The liquid tank of our spraying drone hangs between four sloping legs, and a bracket at each leg has to join the two. The leg is an aluminium tube, 20 mm outside, with no holes at this place. The tank's mounting face is parallel to the leg, 22.5 mm from its axis, and has two M4 threads, 20 mm either side of the leg's centreline. Tank and legs vary a little, so the bracket must slide along the leg until the tank is screwed on, and only then be fixed. It is put on from the leg's lower end. In a hard landing on one side a bracket can carry up to 167 N downward; the leg leans 21° from vertical. It lives in spray, rain and sun. We build 500 craft a year, so 2,000 brackets.

Sliding first and fixing later calls for a split clamp. Of the 167 N, 156 N acts along the leg and has to be held by friction. The part is moulded in PA6-GF30, with the bore drilled to 20.2 mm so that it slides freely when loose.

The barrel is 36 mm long, to keep the clamp from tilting under a load 22.5 mm off its axis. A 2.6 mm slit on the side away from the tank ends in two ears with two M3 bolts. At only 500 N per bolt and a friction of 0.2, the two sides of the bore hold 2 x 1,000 N x 0.2 = 400 N.

Toward the tank, a plate 3.5 mm thick and 54 mm wide takes the M4 screws. Two 3 mm webs join it to the barrel and leave the screw heads accessible on either side. The roots of webs and ears are rounded by 1 mm.

The part in FreeCAD (millimetres):

```python
"""Tank clamp."""

import math

import FreeCAD as App
import Part
from FreeCAD import Vector

DRAFT = 0.6
RIB_R = 1
SOCKET_PLAY, LEAD_IN = 0.2, 0.8  # of the leg in the bore, whose bolts draw the play shut
LEG_D = 20
FITTING_D = 26
CLAMP_L = 36
CLAMP_REACH = 22.5
CLAMP_EAR = 18
CLAMP_BOLTS = (-9, 9)
CLAMP_SCREW_Y = 20


def lean(height, draft=DRAFT):
    return abs(height) * math.tan(math.radians(draft))


def oblong(x0, x1, y0, y1, z, radius=0):
    """A rectangular wire at a height, with rounded corners if a radius is given."""
    if not radius:
        points = [Vector(x0, y0, z), Vector(x1, y0, z), Vector(x1, y1, z), Vector(x0, y1, z)]
        return Part.makePolygon(points + points[:1])
    corners = []
    for x, y, start in (
        (x1 - radius, y1 - radius, 0),
        (x0 + radius, y1 - radius, 90),
        (x0 + radius, y0 + radius, 180),
        (x1 - radius, y0 + radius, 270),
    ):
        angles = [math.radians(start + turn) for turn in (0, 45, 90)]
        corners.append([Vector(x + radius * math.cos(a), y + radius * math.sin(a), z) for a in angles])
    edges = []
    for corner, following in zip(corners, corners[1:] + corners[:1]):
        edges.append(Part.Arc(*corner).toShape())
        edges.append(Part.LineSegment(corner[2], following[0]).toShape())
    return Part.Wire(edges)


def wedge(x0, x1, y0, y1, reach, draft=DRAFT, radius=0):
    """Extrudes a rectangle both ways from a parting line, with draft; a negative draft widens on the way."""
    sections = []
    for z in (-reach, 0, reach):
        step = lean(z, draft)
        sections.append(oblong(x0 + step, x1 - step, y0 + step, y1 - step, z, radius and max(radius - step, 0.2)))
    return Part.makeLoft(sections, True, True)


half = CLAMP_L / 2

# Sleeve round the leg
sleeve_r = (FITTING_D + 0.6) / 2
end_r = sleeve_r - lean(half, 1)
upper = Part.makeCone(sleeve_r, end_r, half)
lower = Part.makeCone(end_r, sleeve_r, half, Vector(0, 0, -half))

# Mounting plate and the two walls that carry it
plate = wedge(-CLAMP_REACH, 3.5 - CLAMP_REACH, -CLAMP_SCREW_Y - 7, CLAMP_SCREW_Y + 7, half, radius=1)
walls = [wedge(2 - CLAMP_REACH, -4, y, y + 3, half) for y in (8.6, -11.6)]

# Clamping ear, trimmed to its side outline
outline = [
    (9, 1 - half),
    (CLAMP_EAR + 1, CLAMP_BOLTS[0] - 5),
    (CLAMP_EAR + 4.5, CLAMP_BOLTS[0] - 2.5),
    (CLAMP_EAR + 4.7, 0),
    (CLAMP_EAR + 4.5, CLAMP_BOLTS[1] + 2.5),
    (CLAMP_EAR + 1, CLAMP_BOLTS[1] + 5),
    (9, half - 1),
]
points = [Vector(x, -6, z) for x, z in outline]
trim = Part.Face(Part.makePolygon(points + points[:1])).extrude(Vector(0, 12, 0))
root = Part.makeBox(CLAMP_EAR - 2 - 9, 12, CLAMP_L, Vector(9, -6, -half))
ear = wedge(10, CLAMP_EAR + 5, -4.8, 4.8, half).common(root.fuse(trim).removeSplitter())

clamp = upper.multiFuse([lower, plate, *walls, ear]).removeSplitter()

roots = [
    edge
    for edge in clamp.Edges
    if edge.BoundBox.ZLength > half - 1
    and 4 < abs(edge.CenterOfMass.y) < FITTING_D / 2
    and edge.CenterOfMass.x < CLAMP_EAR - 3
]
clamp = clamp.makeFillet(RIB_R, roots)

clamp = clamp.cut(wedge(5, 30, -1.3, 1.3, half, draft=-DRAFT))

# Drilled through bore for the leg, with a lead-in at each mouth
r = (LEG_D + SOCKET_PLAY) / 2
points = [
    Vector(0, 0, -half),
    Vector(r + LEAD_IN, 0, -half),
    Vector(r, 0, LEAD_IN - half),
    Vector(r, 0, half - LEAD_IN),
    Vector(r + LEAD_IN, 0, half),
    Vector(0, 0, half),
]
bore = Part.Face(Part.makePolygon(points + points[:1])).revolve(Vector(0, 0, 0), Vector(0, 0, 1), 360)
clamp = clamp.cut(bore)

for z in CLAMP_BOLTS:
    clamp = clamp.cut(Part.makeCylinder(3.4 / 2, 12, Vector(CLAMP_EAR, -6, z), Vector(0, 1, 0)))
for y in (-CLAMP_SCREW_Y, CLAMP_SCREW_Y):
    clamp = clamp.cut(Part.makeCylinder(4.5 / 2, 15, Vector(-30, y, 0), Vector(1, 0, 0)))

result = clamp
Part.show(result)
```
